If a robot's base axis overruns at full speed, a steel block runs into a pad at the end of its slot. One pad sits at each end, so 800 a year plus spares. The pad is thrown away after a single hit.

Datum: the point where the block first touches, on the pad's axis. A solid abutment lies 80 mm further on. The block swings about the robot's centre, 177 mm from the pad's axis, so its face has turned by about 17° after 55 mm. The face ends 191.5 mm from that centre, and by then reaches only 6 mm outward of the pad's axis. Round the axis there is at least 21 mm of room toward the robot's centre, 35 above and below, and, for the first 62 mm, 37 outward. There a cover's flat tongue begins, 16 mm wide; it lies 15 mm outward of the axis and has an M6 thread 70 mm from the datum; the pad should come out together with that cover.

It must absorb 4.1 kJ within about 55 mm, and the castings behind it shouldn't see more than 120 kN. It sits among grease and coolant.

4.1 kJ in 55 mm needs a mean force of 75 kN, with a ceiling of 120. Only something that yields at a nearly steady force fits between those, so the pad is a length of steel tube, struck on its end and folded up.

I saw it from seamless S235 tube, 30 × 3 mm and 80 long, so that it spans from block to abutment. The wall's section is 254 mm²: 75 kN is 295 MPa on it, and squashing it outright at 420 MPa would take 107 kN. Thin-wall folding alone would give only about 57 kN. Struck squarely, the true force lies between. But the block's face turns by about 17° on its way and slips off the tube's outward wall, which can bend the tube aside at a lower force, and the tongue hinders the last folds. So samples from each batch must be crushed while screwed to such a tongue, under a plate hinged level with the struck end, 177 mm from the tube's axis on the side away from the tongue. The plate must end 191.5 mm from its hinge, as the block does: a longer one would go on pressing the whole tube and read too high. The tube has to be normalised, as cold-drawn tube would be too hard.

One 6.6 mm hole runs through both walls, 70 mm from the struck end. Its M6 screw only holds the pad to the cover. The hole weakens the wall, so the samples need it too.

The model, in build123d:

```python
"""Stop pad. A crush tube. It is screwed to its cover, and comes out with it."""

import math
from collections import namedtuple
from functools import cache
from build123d import *

X, Y, Z = Vector(1, 0, 0), Vector(0, 1, 0), Vector(0, 0, 1)
STOCK = 3  # on every machined face of a casting
METRIC = {3: (0.5, 3.4, 5.5, 2.5, 6.5), 4: (0.7, 4.5, 7, 3, 8), 5: (0.8, 5.5, 8.5, 4, 11), 6: (1, 6.6, 10, 5, 11), 8: (1.25, 9, 13, 6, 15),
          10: (1.5, 11, 16, 8, 18), 12: (1.75, 13.5, 18, 10, 20), 16: (2, 17.5, 24, 14, 26), 20: (2.5, 22, 30, 17, 40)}
A1_PAD_L, A1_PAD_D, A1_PAD_WALL = 80, 30, 3  # a seamless tube, struck on its end
STOP_PAD_SCREW = 70  # from the pad's face; it only holds the pad, whose far end bears on the base


def spot(at, along, x=None):
    """A place whose z points along."""
    along = Vector(along)
    return Plane(at, x_dir=x or (X if abs(along.X) < 0.5 else Y if abs(along.Y) < 0.5 else Z), z_dir=along).location


def outline(corners, plane=Plane.XY):
    """A face from corners (u, v) or (u, v, radius)."""
    face = Face(Wire.make_polygon([c[:2] for c in corners]))
    for u, v, r in (c for c in corners if len(c) == 3):
        face = face.fillet_2d(r, [face.vertices().sort_by_distance((u, v, 0))[0]])
    return plane * face


def spun(corners, degrees=360):
    """Corners (radius, z) turned about z."""
    return Solid.revolve(outline(corners, Plane.XZ), degrees, Axis.Z)


Seat = namedtuple("Seat", "at along d depth lead above", defaults=(0, 0, STOCK + 1))
DRILL_POINT = 140
FLAT = 180
Hole = namedtuple("Hole", "at along d depth size thread reamed point above sink", defaults=(0, 0, False, DRILL_POINT, 1, 0))
Slot = namedtuple("Slot", "at along width length depth")  # its length lies along the x of spot(at, along)


def drilled(at, along, d, depth, above=1):
    return Hole(Vector(at), Vector(along), d, depth, above=above)


def slot_plan(width, length):
    with BuildSketch() as plan:
        SlotOverall(length, width)
    return plan.face()


@cache
def cutter(kind, *sizes):
    if kind is Slot:
        width, length, depth = sizes
        return Solid.extrude(Pos(0, 0, -1) * slot_plan(width, length), Z * (depth + 1))
    if kind is Seat:
        d, depth, lead, above = sizes
        side = [(d / 2 + lead, -above), (d / 2 + lead, 0), (d / 2, lead), (d / 2, depth)] if lead else [(d / 2, -above), (d / 2, depth)]
        return spun([(0, -above), *side, (0, depth)])
    d, depth, size, thread, _, angle, above, sink = sizes
    mouth = [(size / 2, -above), (size / 2, thread), (d / 2, thread)] if size else [(sink / 2, 0), (d / 2, (sink - d) / 2)] if sink else [(d / 2, -above)]
    return spun([(0, -above), *mouth, (d / 2, depth), (0, depth + d / 2 * math.tan(math.radians(FLAT - angle) / 2))])


def cutters(features):
    return [spot(f.at, f.along) * cutter(type(f), *f[2:]) for f in features]


def machined(blank, *operations):
    """The blank, less the seats and holes of each operation."""
    with BuildPart() as part:
        add(blank)
        for features in operations:
            add(cutters(features), mode=Mode.SUBTRACT)
    return part.part


STOP_PAD_HOLES = [drilled((STOP_PAD_SCREW, 0, A1_PAD_D / 2), -Z, METRIC[6][1], A1_PAD_D + 1)]

with BuildPart() as part:
    with BuildSketch(Plane.YZ):
        Circle(A1_PAD_D / 2)
        Circle(A1_PAD_D / 2 - A1_PAD_WALL, mode=Mode.SUBTRACT)
    extrude(amount=A1_PAD_L)

result = machined(part.part, STOP_PAD_HOLES)
```
